A spray drone's liquid tank hangs between its legs, and this bar carries the front of it. The datum is the bar's middle, with x forward, y left and z up.

- Legs: 34 mm tubes whose axes cross the bar's line at y = ±272.9 and lean inward by 12.5° going up.
- Leg clamps: bored 30 mm, gripping from y = ±201 outward. Each has a 6 mm peg at y = ±222.9, on the front, 11.8° above level.
- Load cells: 30 mm saddles at y = ±122, each with a 6 mm peg facing the bar's rear at mid-height.
- All pegs reach about 2.5 mm in, and stop the saddles and clamps from turning.
- A lamp clips round the middle.
- Load: 285 N down at each cell, with the drone at full thrust.
- Wet with spray, washed daily.
- 20,000 a year.

Saddles and clamps settle the outside at 30 mm, which leaves wall, length and alloy. A 2 mm wall gives a section modulus of 1,155 mm³. With 285 N acting 101 mm inside each clamp's peg, bending is 29 N m, or 25 MPa. That is far below what 6061-T6 bears, so the wall has plenty in hand for rough handling.

The bar is plain drawn tube, sawn to 502 mm and drilled in a jig, then painted. Each end stops 22 mm short of the leg's axis. Because the leg leans, that leaves only about 1 mm of air at the top edge, so the clamps get nearly all the grip there is.

Four 6.2 mm holes take the pegs. The two for the load cells lie at mid-height, where the tank's weight bends the wall least.

CAD program (OpenSCAD, mm):

```openscad
// Front crossbar.

$fn = 96;

SIDES = [-1, 1];
TRACK = 704;
LEG_LEAN = 12.5;
FOOT_Z = 23;
FRONT_RAKE = 11.5;
BAR_D = 30;
BAR_WALL = 2;
FRONT_BAR_Z = 380;
BAR_GAP = 22;
BAR_PEG_D = 6;
CLAMP_PEG_X = -50;
CELL_Y = 122;
PEG_DEPTH = 4;
eps = 0.1;

// Where the crossbar meets a leg.
crossing_y = TRACK / 2 - (FRONT_BAR_Z - FOOT_Z) * tan(LEG_LEAN);
bar_length = round(2 * (crossing_y - BAR_GAP));

// Angle of the clamps' pegs round the bar, from +x towards +z.
clamp_angle = atan(tan(FRONT_RAKE) / cos(LEG_LEAN));

module peg_hole(y, angle) {
    translate([0, y, 0])
        rotate([0, 90 - angle, 0])
            translate([0, 0, BAR_D / 2 - PEG_DEPTH])
                cylinder(d = BAR_PEG_D + 0.2, h = PEG_DEPTH + eps);
}

// For the pegs of the load cells and of the clamps' caps: the tank's weight would twist them round the bar.
module bar_holes() {
    for (side = SIDES) {
        peg_hole(side * CELL_Y, 180);
        peg_hole(side * (crossing_y + CLAMP_PEG_X), clamp_angle);
    }
}

difference() {
    rotate([90, 0, 0])
        cylinder(d = BAR_D, h = bar_length, center = true);
    rotate([90, 0, 0])
        cylinder(r = BAR_D / 2 - BAR_WALL, h = bar_length + 2 * eps, center = true);
    bar_holes();
}
```
